This is the right-hand side member of a cargo drone's frame. Datum: its centre; x outward, y forward, z up.

1. Neighbours on its outer and inner faces stand 35 mm apart.
2. Arm bracket outside and 40 mm wide cross beam inside at y ±322: four M6 screws at ±14 in y and ±21.5 in z about each, round a 25 mm cable way. These screws run through the member into the beam, and bring a spacer, 40 mm long in y, that is pushed into each end and fills the width between its walls.
3. Bay bar inside: two M6 by 16 screws, driven from outside, at y -145 and -173, z 21.5.
4. Crosswise M5 bolts (y, z): (98, 19), (89, -19), (-89, 19), (-98, -19), (-216, -19), (-262, -19). Upright M5 bolts: y ±242, ±294. They bring 8 mm sleeves, from inside and from above.
5. On top, 4.2 mm thread-forming screws at y -5, -84, -126, -194.
6. House a 29 by 11 mm cable conduit.
7. Each end's rotor lifts 221 N, 728 mm from the centre.
8. Light; outdoors; 1,000 a year.

A member that houses a conduit and must be light calls for a box tube. I take 6061-T6, 35 by 60 mm with a 1.5 mm wall, sawn to 684 mm so that it ends flush with the cross beams. The worst bending is 221 N × 0.728 m = 161 N m, which gives about 38 MPa, so the thin wall is enough.

Clamping is the harder problem, as bolts would crush such a wall. The M5 sleeves therefore enter through 8.2 mm holes in the near wall and bear on the far one, which has only a 5.5 mm hole. At the ends, the spacers fill the 32 mm between the walls and take the clamping of the long M6 screws, which must not be tightened without them.

The bay bar's short screws can't span the tube. Their heads sit on the inner wall, and 11 mm holes in the outer wall let them and the driver through.

All holes are drilled in a jig. The sawn ends and the 11 mm holes get a 0.4 mm chamfer, and anodising protects the tube outdoors.

The model, in FreeCAD:

```python
"""Right rail."""

import FreeCAD as App
import Part
from FreeCAD import Vector
from math import cos, radians, sin

DECK_Z = 470  # middle of rails and arm tubes
HINGE_X, HINGE_Y = 210, 312
ARM_ANGLE = 38
HINGE_CANT = 8  # the pins lean forward, so front arms fold up and rear arms down
FOLD = 120
CLEAR = {3: 3.4, 4: 4.5, 5: 5.5, 6: 6.6}  # clearance holes
PILOT = {2.9: 2.4, 4.2: 3.4}  # holes for thread-forming screws
RAIL_W, RAIL_H, RAIL_WALL, RAIL_R = 35, 60, 1.5, 2.5
RAIL_BREAK = 0.4  # chamfer of the sawn ends and the open holes
BEAM_Y = 322
BEAM_W = 40
RAIL_L = 2 * BEAM_Y + BEAM_W
PORT_Y = 14
PORT_Z = 21.5
CRUSH_HOLE = 8.2
BAY_MEMBER_Y = -159
ACCESS_D = 11
WAY_D = 25
TANK_SCREW_Y = -5
SEAT_Y = -84
CAP_Y = -160
CAP_SCREW = 34
GUARD_AT = 215
CLIP_BOLT = 19.5
BATTERY_Y = -239
CRADLE_BOLT_Y = 23
CRADLE_BOLT_Z = 451
LEG_Y = 268
LEG_BOLT = 26


def grid(dx, dy, x=0, y=0):
    return [(x + i * dx, y + j * dy) for i in (1, -1) for j in (1, -1)]


def rod(d, start, way, length):
    return Part.makeCylinder(d / 2, length, start, way)


PIN_AXIS = Vector(0, sin(radians(HINGE_CANT)), cos(radians(HINGE_CANT)))
FOLDED_TUBE = App.Placement(
    Vector(HINGE_X, HINGE_Y, DECK_Z),
    App.Rotation(PIN_AXIS, -FOLD) * App.Rotation(Vector(0, 0, 1), ARM_ANGLE),
)
CLIP_AT = FOLDED_TUBE.multVec(Vector(GUARD_AT, 0, 0))
FOLDED_WAY = FOLDED_TUBE.Rotation.multVec(Vector(1, 0, 0))
CLIP_AXIS = Vector(0, FOLDED_WAY.y, FOLDED_WAY.z).normalize()
CLIP_FOOT_Y = (CLIP_AT.z - DECK_Z) / CLIP_AXIS.y


def clip_bolts(sy):
    """Y and z of the two bolts of a clip."""
    bolts = []
    for s in (1, -1):
        reach = CLIP_FOOT_Y + s * CLIP_BOLT
        y = CLIP_AT.y + reach * CLIP_AXIS.z
        z = CLIP_AT.z - DECK_Z - reach * CLIP_AXIS.y
        bolts.append((sy * y, DECK_Z + sy * z))
    return bolts


CRADLE_BOLTS = [(BATTERY_Y + s * CRADLE_BOLT_Y, CRADLE_BOLT_Z) for s in (1, -1)]
CROSS_BOLTS = clip_bolts(1) + clip_bolts(-1) + CRADLE_BOLTS
LEG_BOLTS = [end * LEG_Y + s * LEG_BOLT for end in (1, -1) for s in (1, -1)]
BAY_BOLTS = [(BAY_MEMBER_Y + s * PORT_Y, PORT_Z) for s in (1, -1)]


def rail_holes():
    """Start, way, diameter and depth of each hole of the rail."""
    inward, outward, down = Vector(-1, 0, 0), Vector(1, 0, 0), Vector(0, 0, -1)
    x, z = RAIL_W / 2, RAIL_H / 2
    across = [(y, 0, WAY_D) for y in (BEAM_Y, -BEAM_Y)]
    across += [(y, h, CLEAR[6]) for y, h in grid(PORT_Y, PORT_Z, BEAM_Y) + grid(PORT_Y, PORT_Z, -BEAM_Y) + BAY_BOLTS]
    across += [(y, h - DECK_Z, CLEAR[5]) for y, h in CROSS_BOLTS]
    holes = [(Vector(x, y, h), inward, d, RAIL_W + d / 2) for y, h, d in across]
    holes += [(Vector(x, y, h), inward, ACCESS_D, 7) for y, h in BAY_BOLTS]
    holes += [(Vector(-x, y, h - DECK_Z), outward, CRUSH_HOLE, 6) for y, h in CROSS_BOLTS]
    holes += [(Vector(0, y, z), down, d, depth) for d, depth in ((CLEAR[5], RAIL_H + 3), (CRUSH_HOLE, 6)) for y in LEG_BOLTS]
    holes += [(Vector(0, y, z), down, PILOT[4.2], 5) for y in (TANK_SCREW_Y, SEAT_Y, CAP_Y + CAP_SCREW, CAP_Y - CAP_SCREW)]
    return holes


def rounded_bar(w, h, r):
    """A bar along y, as long as the rail, with rounded long edges."""
    bar = Part.makeBox(w, RAIL_L, h, Vector(-w / 2, -RAIL_L / 2, -h / 2))
    return bar.makeFillet(r, [e for e in bar.Edges if abs(e.Length - RAIL_L) < 0.01])


def make_right_rail():
    part = rounded_bar(RAIL_W, RAIL_H, RAIL_R)
    ends = [e for e in part.Edges if abs(abs(e.CenterOfMass.y) - RAIL_L / 2) < 0.01]
    part = part.makeChamfer(RAIL_BREAK, ends)
    part = part.cut(rounded_bar(RAIL_W - 2 * RAIL_WALL, RAIL_H - 2 * RAIL_WALL, RAIL_R - RAIL_WALL))
    part = part.cut([rod(d, at, along, depth) for at, along, d, depth in rail_holes()])
    access = [
        e for e in part.Edges
        if isinstance(e.Curve, Part.Circle)
        and abs(e.Curve.Radius - ACCESS_D / 2) < 0.01
        and abs(e.CenterOfMass.x - RAIL_W / 2) < 0.01
    ]
    return part.makeChamfer(RAIL_BREAK, access)


result = make_right_rail()
Part.show(result)
```
